On a welding robot's elbow a servo motor stands out to the side, where spatter and passing steelwork can reach it. It needs a cover.

Datum: the motor's axis at the elbow's machined face.
- The face is round, 173 mm across, with four M4 threads, 9 mm deep, on a 154 mm circle, at 0, 90, 180 and 270°.
- The motor is 100 mm square. With its spacer it stands 138 mm out from the face.
- An 11 mm cable leaves on the 180° side, about 26 mm off the axis towards 270° and 31 mm up from the face.
- Two neighbours are fixed to the same elbow. On the 270° side the edge of the wire feeder's bracket is 68 mm from the axis, 78 to 81 mm up from the face. Between 0° and 270° is the round end of another motor, 43 mm across. It begins 76 mm from the axis towards 0°, and its middle is 60 mm towards 270° and 55 mm up.
- The cover swings with the elbow at up to 160°/s, so it should be light and have no corners to catch on.
- It is painted like the arm.
- 100 a year.

A round foot on a square motor means the shape has to change along its height. At 100 a year a mould for that isn't worth making, so I print it in PA12 powder and paint it.

The skin is 3 mm thick, measured across the axis; square to its slopes that is down to 2.6 mm. It starts as a near circle of 172 mm, inside the elbow's face, turns into a rounded square of 138 mm by 52 mm up, and ends 146 mm out. That leaves 5 mm behind the motor. The other motor clears the skin by about 5 mm, but the feeder's bracket by only 0.9 mm, so the first cover is to be tried against it. The bracket's edge lies over the foot, so the cover goes on before the bracket.

Four 14 mm posts inside the wall take the M4 screws. The heads sit on 6 mm of material at the bottom of 9 mm wells, so short screws do and nothing stands proud. A 22 mm hole passes the cable with room for it to move. Sharp edges would chafe the cable, so they are rounded to 1 mm, inside and out. The foot's nearly upright side ends 17 mm up, below the hole, so that the hole lies in one slope and the rounding runs all the way round.

There are no air slots, to keep spatter out. The motor's heat must leave through the elbow and the skin, which is to be tested.

The part in CadQuery (millimetres):

```python
"""J3 cover."""

import cadquery as cq

CLEAR = {3: 3.4, 4: 4.5, 5: 5.5, 6: 6.6, 8: 9, 10: 11, 12: 13.5, 16: 18}
MOTOR_FLANGE_T = {"J2": 25, "J3": 18}
SERVOS = {
    "J1": (130, 190, 110, 5, 145, 8, 13, 22, 35), "J2": (130, 190, 110, 5, 145, 8, 13, 22, 45), "J3": (100, 120, 95, 3, 115, 8, 10, 19, 35),
    "J4": (60, 108, 50, 3, 70, 4, 7, 14, 34), "J5": (60, 108, 50, 3, 70, 4, 7, 11, 21), "J6": (42, 125, 30, 3, 46, 3, 6, 8, 39),
    "Rail": (100, 135, 95, 3, 115, 8, 10, 19, 35), "Track": (130, 180, 110, 5, 145, 8, 13, 22, 45)}


def centred(w, h, radius):
    return cq.Sketch().rect(w, h).vertices().fillet(radius)


J3_CABLE_WAY = cq.Plane(origin=(0, -26, 31), xDir=(0, 0, 1), normal=(-1, 0, 0))

top = MOTOR_FLANGE_T["J3"] + SERVOS["J3"][1] + 8


def skin(wall, start):
    stations = [(start, 172, 85.5), (17, 171, 83.5), (52, 138, 36), (top - 12, 126, 24), (top - wall, 112, 18)]  # the bend at 17 stays below the cable's hole
    sections = [
        centred(side - 2 * wall, side - 2 * wall, r - wall).moved(cq.Location(cq.Vector(0, 0, z)))
        for z, side, r in stations
    ]
    return cq.Workplane("XY").placeSketch(*sections).loft(ruled=True)


def posts(d, z0, z1):
    return (
        cq.Workplane("XY", origin=(0, 0, z0))
        .polarArray(154 / 2, 0, 360, 4)
        .circle(d / 2)
        .extrude(z1 - z0)
    )


# the posts stand in the hollow and end at the outer skin
hollow = skin(3, -0.1).cut(posts(14, -1, 50))
cable_way = cq.Workplane(J3_CABLE_WAY).workplane(offset=50).circle(22 / 2).extrude(50)

cover = (
    skin(0, 0)
    .cut(hollow)
    .cut(posts(CLEAR[4], 0, 6))
    .cut(posts(9, 6, top))
    .cut(cable_way)  # way for the motor's cable
)
cover = (
    cover.faces("%CYLINDER")
    .faces(cq.selectors.NearestToPointSelector((-77, -26, 31)))
    .edges("not %LINE")
    .fillet(1)  # inside and out, to spare the cable
)

result = cover
```
